- Keeps a battery pack in place in the sealed box of a pool cleaner, and carries the main circuit board above it.
- Datum: the plane of four bosses in the box, at x ±62.5, y ±29 mm, with pilot holes for 2.9 mm screws.
- The box is 137.2 x 77.2 mm inside at this height, with 6 mm corners.
- Pack: 112 x 68 mm, 290 g, its top 2 mm below the datum. Foam 3 mm thick fills that gap and pushes up.
- Five battery leads rise at x -51, y 0, within 12 mm of width.
- Board: 90 x 64 mm, 1.6 mm thick, underside 10 mm above the datum, holes at x ±40, y ±27 mm for 2.9 x 9.5 mm tapping screws.
- The cleaner gets turned over for rinsing.
- Dry air; 30,000 a year.

One plate can do both jobs. It is moulded in PC-ABS, 136.4 x 76.4 mm, so it drops in with 0.4 mm to spare on each side, and 2.5 mm thick.

Turned over, the pack adds only 3 N to the foam's push, but the screws are 125 mm apart and a flat plate would bow. Two upright ribs, 112 mm long, stand 5 mm above it beside the board.

Four bosses bring the board to 10 mm. Their screw holes stop 1.2 mm above the underside. The 9.5 mm screws go 7.9 mm into them and end 2.1 mm above the underside, clear of the cells. Longer screws must not be used: a 13 mm one would break through the floor and stand 1.4 mm out of the plate, 0.6 mm from the pack. A notch 18 mm wide, open to one end, lets the five leads up; with an open side the cover goes on after the pack without threading a plug through. All features stand on the upper face, so the mould needs no slides.

The part in CadQuery (millimetres):

```python
"""Battery cover."""

import math
import cadquery as cq

DRAFT, RIB_DRAFT = 1.0, 0.6
PILOT = {2.2: 1.75, 2.9: 2.3, 3.5: 2.8}  # holes for thread-forming screws
CLEAR = {2.2: 2.4, 2.9: 3.2, 3.5: 3.8}
BOSS = {2.2: 4.8, 2.9: 6.2, 3.5: 7.0}
UNIT_L = 144
UNIT_W = 84
UNIT_R = 9
UNIT_WALL = 3
CUP_Z = 17
PACK_L = 112
PACK_H = 19
PAD_FITTED = 2
COVER_SCREWS, COVER_T = [(x, y) for x in (-62.5, 62.5) for y in (-29, 29)], 2.5
BOARD_W = 64
BOARD_Z = 53
BOARD_HOLES = [(x, y) for x in (-40, 40) for y in (-27, 27)]
LEAD_X = -51


def tan(angle):
    return math.tan(math.radians(angle))


PACK_Z = CUP_Z + UNIT_WALL + PAD_FITTED
COVER_Z = PACK_Z + PACK_H + PAD_FITTED


def posts(spots, d, tip, root, draft=RIB_DRAFT):
    """Upright round posts, d across at the height tip, which widen toward root."""
    wide = d / 2 + abs(root - tip) * tan(draft)
    low, high = (d / 2, wide) if tip < root else (wide, d / 2)
    post = cq.Solid.makeCone(low, high, abs(root - tip))
    return (
        cq.Workplane("XY", origin=(0, 0, min(tip, root)))
        .pushPoints(spots)
        .eachpoint(lambda loc: post.moved(loc), useLocalCoordinates=True)
    )


def pilots(body, spots, screw, mouth, floor):
    """Drafted holes for thread-forming screws, with a lead-in."""
    d = PILOT[screw] + 0.1 - 2 * abs(mouth - floor) * tan(RIB_DRAFT)
    lead_in = mouth + math.copysign(0.4, floor - mouth)
    return body.cut(posts(spots, d, floor, mouth)).cut(posts(spots, PILOT[screw], lead_in, mouth, 40))


def rib(x, y, length, width, tip, root, draft=RIB_DRAFT):
    """Upright rib, length (x) by width (y) at the height tip, which widens toward root."""
    grow = 2 * abs(root - tip) * tan(draft)
    return (
        cq.Workplane("XY", origin=(x, y, root))
        .rect(length + grow, width + grow)
        .workplane(offset=tip - root)
        .rect(length, width)
        .loft(ruled=True)
    )


lead_notch = (
    cq.Workplane("XY", origin=(LEAD_X - 10, 0, 0))
    .rect(29, 18)
    .extrude(COVER_T)
    .edges("|Z")
    .fillet(3)
)
side_rib = rib(0, BOARD_W / 2 + 2.5, PACK_L, 1.4, COVER_T + 5, 1, draft=DRAFT)

cover = (
    cq.Workplane("XY")
    .rect(UNIT_L - 2 * UNIT_WALL - 1.6, UNIT_W - 2 * UNIT_WALL - 1.6)
    .extrude(COVER_T)
    .edges("|Z")
    .fillet(UNIT_R - UNIT_WALL)
    .cut(lead_notch)
    .union(posts(BOARD_HOLES, BOSS[2.9], BOARD_Z - COVER_Z, 1))
    .union(side_rib)
    .union(side_rib.mirror("XZ"))
)
cover = pilots(cover, BOARD_HOLES, 2.9, BOARD_Z - COVER_Z, 1.2)
cover = cover.cut(cq.Workplane("XY").pushPoints(COVER_SCREWS).circle(CLEAR[2.9] / 2).extrude(COVER_T))

result = cover
```
